- Shows the motor's ratings for its whole life, and covers a 5 mm hole in the housing.
- Datum: the hole's centre, on top of the motor.
- The flat land there is 47 mm wide, centred on the hole, with cooling grooves on both sides.
- Along the motor, a lifting eye's base begins 43 mm in front of the hole and a connector's flange 40 mm behind it.
- The surface is painted aluminium and warms with the motor.
- Dusty halls, wiped down now and then.
- 1,500 a year.

The hole has to be covered, so the plate is centred on it. At 70 × 33 mm it keeps 5 mm from the connector and 8 mm from the eye's base, and leaves 7 mm of land on each side so that no edge overhangs a groove.

I choose 5052 aluminium, 0.5 mm thick. It expands with the housing beneath it, so heat does not shear the adhesive, and it lies flat without screws. Rivets would need more holes in the motor's wall.

Laser cutting needs no tool for a blank this simple. The corners have a 2 mm radius, so a cloth does not catch and lift them.

A blank plate would show no ratings, and plain print can wear off under the cloth. So a marking laser engraves them in the upper face, 0.1 mm deep, in letters about 3 mm high; 0.4 mm of metal stays beneath them. The lowest 10 mm are left free for the maker's name, each motor's serial number and the rated frequency, which is to be taken from the winding's data sheet. These are engraved in the same pass, before the plate is glued on.

The part in build123d (millimetres):

```python
"""Motor rating plate."""

from build123d import *

PLATE_T = 0.5  # rating plates
MOTOR_PLATE_L = 70
MOTOR_PLATE_W = 33
RATINGS = ("3~ 390 V 15.8 A 6.9 kW", "19 N m 3480 rpm", "Class F IP54", "Brake 22 N m 24 V DC")
RATING_TOP, RATING_PITCH, RATING_SIZE = 12, 5.5, 4  # the room below is for name, serial number and frequency
RATING_DEPTH = 0.1  # engraved, so that wiping doesn't remove them


def panel(x0, x1, y0, y1, radius, plane=Plane.XY):
    with BuildSketch(plane, mode=Mode.PRIVATE) as sketch:
        with Locations(((x0 + x1) / 2, (y0 + y1) / 2)):
            RectangleRounded(x1 - x0, y1 - y0, radius)
    return sketch.sketch


with BuildPart() as plate:
    extrude(panel(-MOTOR_PLATE_L / 2, MOTOR_PLATE_L / 2, -MOTOR_PLATE_W / 2, MOTOR_PLATE_W / 2, 2), PLATE_T)
    with BuildSketch(Plane.XY.offset(PLATE_T)):
        for k, line in enumerate(RATINGS):
            with Locations((0, RATING_TOP - k * RATING_PITCH)):
                Text(line, RATING_SIZE)
    extrude(amount=-RATING_DEPTH, mode=Mode.SUBTRACT)

result = plate.part
```
